A clip on the rear wall of a washing basin keeps the slack of a brush's rubber hose, 17 mm in outside diameter, out of the work; the hose lies level along the wall and is pushed in and pulled out by hand many times a day. Two M5 button-head screws, with heads 9.5 mm wide and 2.75 mm high, hold it to threaded inserts 20 mm apart on a level line, whose flanges are 10 mm wide and stand 1 mm proud of the wall. It is wetted by warm, water-based cleaner, and we need 2,000 a year.

Lips that spring at every use, in warm water, suit acetal. The clip is a C-section with a 3.5 mm wall, injection-moulded and parted across its middle.

The mouth is 16 mm wide, so the 17 mm hose has to be pressed in and stays there. The same mouth lets the 9.5 mm screw heads and the key through. Inside, the clip is 20 mm deep. The screw heads take 2.75 mm of that and leave 17.25 mm, just enough for the hose to lie in front of them.

Recesses 10.6 mm wide and 1 mm deep in the back take the inserts' flanges, so the clip lies flat on the wall. It is 36 mm wide, which covers both screws. One slide forms the screw holes and their recesses.

CAD program (build123d, mm):

```python
"""Hose clip, drawn lying on its back: the basin's wall is z = 0, the mouth faces +z, the hose runs along x, and y is up in use."""

from build123d import *

UP = (Align.CENTER, Align.CENTER, Align.MIN)
DRAFT = 1
CLIP_W = 36
CLIP_TALL = 42
CLIP_OUT = 27
CLIP_WALL = 3.5
CLIP_SCREW_X = 10
CLIP_HOLE = 5.5
CLIP_NUT_HEAD = 1
HOSE_D = 17

with BuildPart() as clip:
    with BuildSketch(Plane.YZ) as side:
        Rectangle(CLIP_TALL, CLIP_OUT, align=(Align.CENTER, Align.MIN))
        fillet(side.vertices().group_by(Axis.Y)[-1], 13)
        fillet(side.vertices().group_by(Axis.Y)[0], CLIP_WALL + 1)
        offset(amount=-CLIP_WALL, mode=Mode.SUBTRACT)
        with Locations((0, CLIP_OUT)):
            Rectangle(HOSE_D - 1, CLIP_OUT, mode=Mode.SUBTRACT)
    extrude(amount=CLIP_W / 2, both=True, taper=DRAFT / 2)
    with GridLocations(2 * CLIP_SCREW_X, 0, 2, 1):
        Cylinder(CLIP_HOLE / 2, 3 * CLIP_WALL, mode=Mode.SUBTRACT)
        Cylinder(5.3, CLIP_NUT_HEAD, align=UP, mode=Mode.SUBTRACT)

result = clip.part
```
